- Closes the belt room under a wafer prealigner's deck, so that 5 l/min of extraction keeps the wear dust in. 300 a year.
- Datum: turning axis (x back, y across) and the deck's underside, heights downward.
- Deck: 5.5 holes at (-36.5, ±38), (45, ±63), (126, ±63), (195, ±58); 4.03 dowel holes at (0, ±63).
- Inside: a 75.5 pulley on the axis, the spindle's end 20.3 down, a motor pulley at x 211.6, a tube slot out to y 49 and the extraction port at (238, -34).
- Tower cover: slides on from behind. Its lugs are 150.2 apart inside, from x 168 to 251.8, with M3 screw holes at x 174 and 246, 4 and 19 down.
- Shelf: tines 150 apart, ending at x 160; 30 free below the deck.
- Load: 59 N, if the 6 kg unit is lifted by its cover.

Dust must stay in, so floor and walls are one tub, milled from aluminium 6061-T6 and anodised. At 300 a year, milling has no tooling to pay off.

- **Outline:** 142 wide between the tines, which leaves 4 on each side. From x 168 it widens to a 150 foot, on which the cover's lugs slide with 0.1 of play each.
- **Room:** 102 wide, 2 past the tube slot. Its nose passes the pulley at 1.25. The nose corners are R45, because with R12 the front screw holes would fall inside the room.
- **Floor:** 3 thick. The spindle would turn only 0.7 above it, so a recess 30 across and 1 deep raises that to 1.7.
- **Threads:** the side walls are at least 20 thick and take M5 threads 10.5 deep from above. The foot takes eight M3 threads from the sides.
- **Dowels:** two 3.98 holes hold 4 mm dowels by press fit, which place the housing on the deck.

The part in build123d (millimetres):

```python
"""Drive housing. Origin: the turning axis, on the housing's own underside, 24 below the deck's; z points up."""

import math
from build123d import *

pitch = {3: 0.5, 4: 0.7, 5: 0.8}
drill_point = 118
run_out = 3  # pitches drilled past a blind thread
press = 0.02  # a dowel's tight hole is reamed this much under
long_thread = 7.5
housing_nose, housing_w, housing_h, housing_r = -43, 142, 24, 40
foot_w, foot_r, step_r = 150, 5, 3.5
room_nose, room_end, room_w, room_nose_r, room_end_r, floor_t = -39, 245, 102, 45, 12, 3
nut_relief_d, nut_relief_h = 30, 1
housing_thread = 10.5
deck_end = 163.5
tongue_end = 251.5
flank_y = 63
deck_screws = [(x, side * y) for x, y in ((-36.5, 38), (45, flank_y), (126, flank_y)) for side in (-1, 1)]
tongue_screws = [(195, y) for y in (-58, 58)]
housing_dowels = [(0, y) for y in (-flank_y, flank_y)]
dowel_d = 4
dowel_depth = 7
wall_t = 4
wall_gap = 0.5  # the tower's wall stands this far behind the deck's wide part
wall_x = deck_end + wall_gap
tower_x = wall_x + wall_t
panel_x = 210
cover_screws = [(panel_x + x, z) for x in (-36, 36) for z in (5, 20)]
UNDER = (Align.CENTER, Align.CENTER, Align.MAX)


def facing(origin, normal):
    """A location whose z points along normal; on an upright face its y points up."""
    across = (1, 0, 0) if normal[2] else (-normal[1], normal[0], 0)
    return Plane(origin, x_dir=across, z_dir=normal).location


def on_top(points, z):
    return [Pos(x, y, z) for x, y in points]


def bored(d, depth):
    Cylinder(d / 2, depth, align=UNDER, mode=Mode.SUBTRACT)


def drilled(d, depth):
    bored(d, depth)
    point = Solid.make_cone(d / 2, 0, d / 2 / math.tan(math.radians(drill_point / 2)), Plane((0, 0, -depth), z_dir=(0, 0, -1)))
    add(point, mode=Mode.SUBTRACT)


def tapped(size, depth):
    drilled(size - pitch[size], depth + run_out * pitch[size])
    bored(size, depth)


def span(x0, x1, width, mode=Mode.ADD):
    """A rectangle from x0 to x1, even about the x axis."""
    with Locations(((x0 + x1) / 2, 0)):
        Rectangle(x1 - x0, width, mode=mode)


def corners(sketch, x, y=None):
    """The sketch's corners at x, on both sides at y if that is given."""
    return [v for v in sketch.vertices() if abs(v.X - x) < 1e-3 and (y is None or abs(abs(v.Y) - y) < 1e-3)]


with BuildPart() as housing:
    with BuildSketch() as plan:
        span(housing_nose, tower_x, housing_w)
        span(tower_x, tongue_end, foot_w)
        fillet(corners(plan, housing_nose), housing_r)
        fillet(corners(plan, tongue_end), foot_r)
        fillet(corners(plan, tower_x, housing_w / 2), step_r)
    extrude(amount=housing_h)
    with BuildSketch(Plane.XY.offset(floor_t)) as room:
        span(room_nose, room_end, room_w)
        fillet(corners(room, room_nose), room_nose_r)
        fillet(corners(room, room_end), room_end_r)
    extrude(amount=housing_h, mode=Mode.SUBTRACT)
    with Locations((0, 0, floor_t)):
        bored(nut_relief_d, nut_relief_h)
    with Locations(on_top(deck_screws + tongue_screws, housing_h)):
        tapped(5, housing_thread)
    with Locations(on_top(housing_dowels, housing_h)):
        drilled(dowel_d - press, dowel_depth)
    with Locations([facing((x, side * foot_w / 2, z), (0, side, 0)) for side in (-1, 1) for x, z in cover_screws]):
        tapped(3, long_thread)

result = housing.part
```
